Please design the piece that links the right half of a robot's floating bumper to its end stop and its contact switch. Two a year.

Datum: floor point under the wheel axle, x forward, y left, z up. The bumper's flat inner face stands 153 mm from the point (80, 0), square to a line 50° to the right of forward. It has two M3 threads at z = 69, one 9 mm toward the nose from the face's middle and one 15 mm away from it. A fixed 10 mm round stop stands at (142, -93) from z = 58 up to the base plate's underside at z = 80, with a 40 mm disc under its end. The bumper must rest against the stop and be free to move back 25 mm, in any direction within 45° of straight back.

A switch lever, 3.6 mm wide, has its tip at x = 113.5, y = -73.4, z = 76.8. At rest it must be held forward; any push on the bumper must release it, and no blow may reach the switch. If the wheels keep driving, 67 N can come through this piece.

One folded sheet can do all three jobs, so it is 2 mm 5052, laser-cut and bent up twice. The floor of the piece lies at z = 58 and slides on the stop's disc, which also keeps the bumper from dropping.

The window is a 90° sector of 25 mm radius, widened all round by the stop's 5 mm radius. Its rear corner rests on the stop, and its far rim is the end of travel. At least 4.7 mm of sheet remains around it. The far rim has a radius of 30 mm, so the 10 mm aluminium stop meets it along a line, not over its full width. The stop ends level with the sheet's underside and has a 0.4 mm chamfer there, so only 1.6 mm of the sheet's thickness bears: 67 N peaks at about 295 MPa. 5052-H32, with a yield of 193 MPa, takes about 320 MPa in such a contact before it gives. At the rim's inner end 67 N also bends the strip beside the window, taken as a cantilever from the bumper's flange, to about 50 MPa. Both hold.

A 45 mm wide flange takes the two bumper screws. The second flange, a 14 mm wide lip, stands behind the lever and holds it forward. When the bumper moves back the lip moves away from the switch, so the blow can't load it. Both flanges are 20 mm high: enough to catch 3 mm of the lever's width, with 2 mm left under the base plate.

CAD program (OpenSCAD, mm):

```openscad
// Right tongue. x and y are the brief's; z = 0 is the underside of its floor, at z = 58 in the brief. It is drawn as a left one and mirrored at the end.

$fn = 96;
eps = 0.01;

CLEAR_3 = 3.4; // ISO 273 medium
BUMPER_X = 80;
BUMPER_R = 153;
BUMPER_Z = 69;
BUMPER_TRAVEL = 25;
BUMPER_SPREAD = 45;
BUMPER_STOP_AT = [142, 93];
BUMPER_STOP_D = 10;
TONGUE_ANGLE = 50;
TONGUE_Z = 58;
TONGUE_T = 2;
TONGUE_H = 20;
TONGUE_EDGES = [-23, 22];
TONGUE_ROOT = 99;
TONGUE_SCREWS = [-9, 15];
LIP_W = 14;
SWITCH_AT = [122, 66];
LEVER_AT = [-8.6, 7.6];
LEVER_L = 16;
LIP_OFF = 8.6;

t = TONGUE_T;
near = TONGUE_EDGES[0];
far = TONGUE_EDGES[1];
heel = BUMPER_R - 3 * t;
lip_x = SWITCH_AT[0] - LIP_OFF - t;
lip_y = SWITCH_AT[1] + LEVER_AT[0] + LEVER_L;

function polar(r, angle) = r * [cos(angle), sin(angle)];

// A point of the facet's frame, seen from above.
function spot(x, y) =
    [BUMPER_X, 0] + polar(x, TONGUE_ANGLE) + polar(y, TONGUE_ANGLE + 90);

// A frame whose x points at one facet of the bumper.
module facet(angle) {
    translate([BUMPER_X, 0, 0]) rotate([0, 0, angle]) children();
}

// A rectangle with its corner at the origin rounded.
module rounded_corner(size, r) {
    hull() {
        translate([r, r]) circle(r);
        translate([r, 0]) square([size[0] - r, size[1]]);
        translate([0, r]) square([size[0], size[1] - r]);
    }
}

// The section of a bent strip: a foot along x and a wall along y, with that inner bend radius.
module bent(foot, height, t, radius) {
    difference() {
        rounded_corner([foot, height], radius + t);
        translate([t, t]) rounded_corner([foot, height], radius);
    }
}

module floor_plate() {
    linear_extrude(t)
        difference() {
            polygon([
                spot(TONGUE_ROOT, near),
                spot(heel, near),
                spot(heel, far),
                spot(TONGUE_ROOT, far),
                [lip_x + 4 * t, lip_y + LIP_W / 2],
                [lip_x + 4 * t, lip_y - LIP_W / 2]
            ]);
            // room for the bumper's stop
            offset(r = BUMPER_STOP_D / 2)
                polygon(concat(
                    [BUMPER_STOP_AT],
                    [for (i = [-16:16])
                        BUMPER_STOP_AT + polar(BUMPER_TRAVEL, i / 16 * BUMPER_SPREAD)]
                ));
        }
}

module bumper_wall() {
    translate([BUMPER_R, far, 0])
        rotate([90, 0, 0])
            linear_extrude(far - near)
                mirror([1, 0]) bent(3 * t + eps, TONGUE_H, t, t);
}

module lip() {
    translate([lip_x, lip_y, 0])
        rotate([90, 0, 0])
            linear_extrude(LIP_W, center = true)
                bent(4 * t + eps, TONGUE_H, t, t);
}

module screw_holes() {
    for (y = TONGUE_SCREWS)
        translate([BUMPER_R - t - eps, y, BUMPER_Z - TONGUE_Z])
            rotate([0, 90, 0])
                cylinder(d = CLEAR_3, h = t + 2 * eps);
}

mirror([0, 1, 0])
    difference() {
        union() {
            floor_plate();
            facet(TONGUE_ANGLE) bumper_wall();
            lip();
        }
        facet(TONGUE_ANGLE) screw_holes();
    }
```
